A small steering servo needs a middle tier round its motor that also carries the motor's heat away; 100,000 are built a year. Heights count from its lower joint, x from the body's centre. Covers of 40.5 x 20.2 mm with R2 corners close on it at heights 0 and 13.6. Spigots of 38.3 x 18.0 mm, each corner notched 2.45 mm both ways for its screw, enter it, 1.5 deep below and 1.6 above, and four 2 mm screws pass through on a 35.6 x 15.3 mm pattern. The motor, 17 mm across, stands at x = 8.55 from height 0.6 to 13.6 and is located elsewhere; jammed, it gives off 17 W for 2 s, then 1.7 W. A sensor 10 mm long and 17.4 mm wide hangs at x = -11.25. The lead's collar, 5 wide and 3 high, sits in the end wall at x = -20.25, on the lower joint. The chassis opening is 41 x 20.5 mm.

Heat decides the material: aluminium 6063-T6. Everything the motor and screws need runs straight through the height, so one extruded section does most of the work, sawn to length and milled at both ends.

The walls are 1.2 mm. A cradle bored to 17.3 mm wraps the motor over 256 degrees. Its 0.15 mm gap all round takes heat paste and leaves the motor's location alone. The cradle merges with both long walls, so heat reaches the outside directly.

The four screw ports are 2.3 mm across and open inwards through 1.5 mm mouths. Closed holes that small would each need their own thin core in the die.

Milled steps of 38.5 x 18.2 mm receive the two spigots with 0.1 mm a side and leave a 1 mm rim. A 5 x 3 mm notch in the end wall, open at the lower joint, takes the lead's collar from below.

CAD program (CadQuery, mm):

```python
"""Middle case."""

import math
import cadquery as cq

CASE_L = 40.5
CASE_W = 20.2
CORNER_R = 2
MIDDLE_H = 13.6
RIM = 1  # wall of the cover and rim of the middle case
ROOM_L = CASE_L - 2 * RIM
ROOM_W = CASE_W - 2 * RIM
ROOM_R = 1.6
# module, teeth, shift, thinned: taken off each tooth for backlash
MOTOR_PINION, WHEEL_1 = (0.3, 10, 0.4, 0.01), (0.3, 50, -0.4, 0.05)
PINION_3, OUTPUT_WHEEL = (0.4, 16, 0.5, 0.01), (0.4, 38, -0.5, 0.04)


def pitch_d(gear):
    module, teeth, shift, thinned = gear
    return module * teeth


OUTPUT_FROM_END = 9
OUTPUT_X = OUTPUT_FROM_END - CASE_L / 2
MIDDLE_X = OUTPUT_X + (pitch_d(PINION_3) + pitch_d(OUTPUT_WHEEL)) / 2
MOTOR_X = MIDDLE_X + (pitch_d(MOTOR_PINION) + pitch_d(WHEEL_1)) / 2
CASE_SCREW_PITCH = (35.6, 15.3)
CASE_WALL = 1.2
PORT_D = 2.3
PORT_WALL = 1.1
PORT_MOUTH = 1.5
CRADLE_PLAY = 0.3  # on the diameter, filled with heat paste; the motor is located elsewhere
CRADLE_WALL = 1.2
CRADLE_OPEN = 52  # half the angle of its opening toward the end wall
TOP_REBATE = 1.6
BOTTOM_REBATE = 1.5
MOTOR_D = 17
RELIEF_NECK = (5, 3)  # also the notch in the middle case
ON_BASE = (True, True, False)


def polar(radius, angle):
    return radius * math.cos(math.radians(angle)), radius * math.sin(math.radians(angle))


def rounded_box(length, width, height, radius, z=0):
    return (
        cq.Workplane("XY", origin=(0, 0, z))
        .box(length, width, height, centered=ON_BASE)
        .edges("|Z")
        .fillet(radius)
    )


def corners(radius):
    """Four blocks that reach from the case screws out past the corners, rounded about the screws."""
    reach = 2 * radius + CORNER_R
    return (
        cq.Workplane("XY")
        .rarray(CASE_SCREW_PITCH[0] + reach - 2 * radius, CASE_SCREW_PITCH[1] + reach - 2 * radius, 2, 2)
        .rect(reach, reach)
        .extrude(MIDDLE_H)
        .edges("|Z")
        .fillet(radius)
    )


CASE_SCREWS = [(i * CASE_SCREW_PITCH[0] / 2, k * CASE_SCREW_PITCH[1] / 2) for i in (-1, 1) for k in (-1, 1)]


def case_void(cradle_d):
    """The hollow of the extruded section: four open screw ports, and a cradle that wraps the motor."""
    inside = (CASE_L - 2 * CASE_WALL, CASE_W - 2 * CASE_WALL)
    opening = (
        cq.Workplane("XY", origin=(MOTOR_X, 0, 0))
        .polyline([(0, 0), polar(CASE_W, -CRADLE_OPEN), polar(CASE_W, CRADLE_OPEN)])
        .close()
        .extrude(MIDDLE_H)
    )
    cradle = (
        cq.Workplane("XY", origin=(MOTOR_X, 0, 0))
        .circle(MOTOR_D / 2 + CRADLE_WALL)
        .circle(cradle_d / 2)
        .extrude(MIDDLE_H)
        .cut(opening)
    )
    void = (
        cq.Workplane("XY")
        .rect(*inside)
        .extrude(MIDDLE_H)
        .cut(cradle)
        .cut(corners(PORT_D / 2 + PORT_WALL))
    )
    for x, y in CASE_SCREWS:
        inward = (-math.copysign(1, x), -math.copysign(1, y), 0)
        port = (
            cq.Workplane(cq.Plane(origin=(x, y, 0), xDir=inward, normal=(0, 0, 1)))
            .circle(PORT_D / 2)
            .extrude(MIDDLE_H)
            .moveTo((PORT_D + PORT_WALL) / 2, 0)
            .rect(PORT_D + PORT_WALL, PORT_MOUTH)
            .extrude(MIDDLE_H)
        )
        void = void.union(port)
    return void


case = rounded_box(CASE_L, CASE_W, MIDDLE_H, CORNER_R).cut(case_void(MOTOR_D + CRADLE_PLAY))
for z, depth in ((0, BOTTOM_REBATE), (MIDDLE_H - TOP_REBATE, TOP_REBATE)):  # for the lower and the upper spigot
    case = case.cut(rounded_box(ROOM_L, ROOM_W, depth, ROOM_R, z))
case = case.cut(
    cq.Workplane("XY", origin=(-CASE_L / 2, 0, 0)).box(3 * CASE_WALL, *RELIEF_NECK, centered=ON_BASE)
)

result = case
```
